Two lamps inside a small drone must be visible from below, so that the pilot can follow it in a dim room. Each needs a clear piece that brings the light out through the shell.

Measure from the inside face of the shell's floor. The floor is 0.9 mm thick there, with a straight 3.0 mm hole right under the lamp. The lamp is on the underside of a circuit board 5.0 mm above the datum. That board floats on soft mounts, so leave at least 1.4 mm below it for the lamp and its movement.

The piece is fitted from inside, by hand and without glue. It must not drop out in flight or in a crash, nor rattle while the rotors shake the shell at about 690 Hz. With two in each drone, we need 400,000 a year.

The light has to cross a gap and then the floor, so the piece is a short light pipe in clear polycarbonate, which takes knocks and a press fit without cracking easily.

Toward the lamp, a round pipe 2.4 mm thick rises to 3.4 mm above the floor. That leaves 1.6 mm to the board for the lamp and the board's sway.

In the floor, the plug is 3.08 mm thick in a 3.0 mm hole. The 0.08 mm of grip holds it without glue and stops any rattle. A flange 4.5 mm across and 1 mm thick rests on the inside, so the piece can't fall out even if the grip relaxes. The plug goes 0.5 mm past the floor's outer face and is tapered there, which helps it find the hole.

The mould parts in the flange and is gated on its edge, so both ends that pass light stay clean.

The part in CadQuery (millimetres):

```python
"""Lamp lens."""

import cadquery as cq

STOUT_WALL = 0.9
GRIP = 0.08
LAMP_D = 3


def turned(profile):
    """A solid of revolution about z from its (r, z) outline."""
    return cq.Workplane("XZ").polyline(profile).close().revolve(360, (0, 0), (0, 1))


def make_lamp_lens():
    """A light pipe through the shell's floor, whose inside face is z = 0."""
    r = (LAMP_D + GRIP) / 2
    return turned([(0, -STOUT_WALL - 0.5), (r - 0.5, -STOUT_WALL - 0.5), (r, -STOUT_WALL), (r, 0), (r + 0.7, 0), (r + 0.7, 1), (1.2, 1), (1.15, 3.4), (0, 3.4)])


result = make_lamp_lens()
```
